Please design the leg that joins the two pivots of a small suspension arm. There are two legs in each arm, 320 a year in all. Both pivots are steel barrels, 24 mm outside, with parallel axes 136.8 mm apart. Measured along those axes from the arm's middle plane, a leg's centre line meets the inner axis at 95 mm and the outer one at 38 mm. The other leg mirrors it. The leg joins both barrels for good; their walls are at least 3 mm thick. From the middle plane, the inner barrel reaches out to 111.3 mm; the outer one is short and runs from 26.2 to 49.8 mm, with a second one for the other leg. Allow for 3 kN along the leg, either way, from cornering and kerb knocks. The arm is out in the wheel's spray.

Over 136.8 mm the leg moves in by 57 mm, so it is 148.2 mm between axes and leans 22.6 degrees.

I use round S235 tube, 18 x 2 mm. Its section is 100 mm², so 3 kN gives only 30 MPa. The 2 mm wall is there for the weld to the thicker barrels and for stones. Round tube also has no weak direction when the arm is knocked fore and aft.

Each end is coped to the 24 mm barrel at the lean angle, so the weld has a close joint all round at both barrels. The barrels are the same diameter and parallel, so both copes are cut at the same tilt. That makes one piece serve as either leg: it is simply turned over. The tube is sawn first, then coped at both ends on one angle plate.

The outer barrel is short, so the leg's place along it matters. At the brief's 95 and 38 mm, the leg's outer edge would meet the barrel's surface at 38 + 12 tan 22.6° + 9 / cos 22.6° = 52.8 mm from the middle plane, 3 mm past the barrel's end. Over a fifth of the tube's rim would have nothing to be welded to there, and spray could get in. I therefore ask the arm's designer to set both legs 5 mm nearer the middle plane, at 90 and 33 mm, before any arm is welded. The joint then runs from about 28 to 48 mm, wholly on the barrel, with 2 mm left at each end for the weld. The leg still moves in by 57 mm, so its shape is the same at either place. The model below has it at 90 and 33 mm.

CAD program (CadQuery, mm):

```python
"""Wishbone tube. Coped at both ends to the arm's barrels; x runs along the leg, and the origin is where its centre line meets the inner barrel's axis."""

import math
import cadquery as cq

INNER_X = 72
OUTER_X = 205
ARM_DROP = 32
ARM_L = math.hypot(OUTER_X - INNER_X, ARM_DROP)
ARM_TUBE = 18
ARM_WALL = 2
SLEEVE_D = 24
ARM_SPREAD = 90  # where the leg's centre line meets the inner axis, from the arm's middle plane
EYE_Y = 33  # the same at the outer axis; 5 mm inside the barrel's middle, so that the whole joint lies on the barrel
ARM_SPLAY, ARM_TUBE_L = math.atan2(ARM_SPREAD - EYE_Y, ARM_L), math.hypot(ARM_SPREAD - EYE_Y, ARM_L)

COPE_SETBACK = 8

tube = (
    cq.Workplane("YZ")
    .workplane(offset=COPE_SETBACK)
    .circle(ARM_TUBE / 2)
    .circle(ARM_TUBE / 2 - ARM_WALL)
    .extrude(ARM_TUBE_L - 2 * COPE_SETBACK)
)

pin = (math.sin(ARM_SPLAY), 0, math.cos(ARM_SPLAY))
for x in (0, ARM_TUBE_L):
    barrel = (
        cq.Workplane(cq.Plane(origin=(x, 0, 0), xDir=(0, 1, 0), normal=pin))
        .circle(SLEEVE_D / 2)
        .extrude(30, both=True)
    )
    tube = tube.cut(barrel)

result = tube
```
